- Holds a temperature sensor in the outlet stream of a chiller's stainless liquid plate. The sensor must come out without draining the water.
- Datum: the plate's edge face, on the axis of its 3.3 mm hole. Inward, the hole opens into a water channel between 6 and 12 mm from the edge; the channel is 9.5 high and the hole crosses it near mid-height.
- Outward, 7 mm of foam surrounds the plate's edge.
- Sensor: tip 1.5 in diameter, reaching 16.8 below its shoulder, with an M4 thread 3.5 long under the shoulder. It is set in heat-conducting grease.
- The plate is closed in a vacuum furnace, and this part can be joined in the same run.
- Water or 20% glycol at up to 4 L/min, 3 bar in the leak test. No copper or aluminium in the liquid.
- 2,000 a year.

A sensor in the water would need a seal that is disturbed at every change. A closed tube brazed into the plate keeps the sensor dry.

It is turned from stainless 304 bar. The stem is 3.2 mm in diameter, which leaves 0.05 mm a side for braze in the 3.3 mm hole. It is 11.5 mm long: it spans the channel and stops 0.5 mm before the far wall, with 5.5 mm of it in the stream. Water passes above and below.

The bore is 1.6 mm, close round the 1.5 mm tip so that the grease film is thin. Walls of 0.8 mm and a closed end of 1.2 mm are plenty: at 3 bar the hoop stress is 0.3 x 3.2 / (2 x 0.8) = 0.6 MPa. The sensor's tip stops 0.5 mm above the bottom.

The head is 8 mm in diameter and 7 mm long, so its mouth lies flush with the foam. It is tapped M4, 4 mm deep, for the sensor's holder.

The part in CadQuery (millimetres):

```python
"""Sensor well."""

import cadquery as cq

M4_DRILL = 3.3
WELL_HOLE, WELL_IN, WELL_D, WELL_OUT, WELL_BORE, WELL_FLOOR, WELL_TAP, WELL_DRILL = 3.3, 11.5, 8, 7, 1.6, 1.2, 4, 5.2
WELL_STEM = WELL_HOLE - 0.1

well = (
    cq.Workplane("XY")
    .circle(WELL_STEM / 2)
    .extrude(-WELL_IN)
    .faces(">Z")
    .workplane()
    .circle(WELL_D / 2)
    .extrude(WELL_OUT)
)
well = well.faces(">Z").workplane().hole(WELL_BORE, WELL_OUT + WELL_IN - WELL_FLOOR)
well = well.faces(">Z").workplane().hole(4, WELL_TAP)
well = well.cut(
    cq.Workplane("XY", origin=(0, 0, WELL_OUT)).circle(M4_DRILL / 2).extrude(-WELL_DRILL)
)

result = well
```
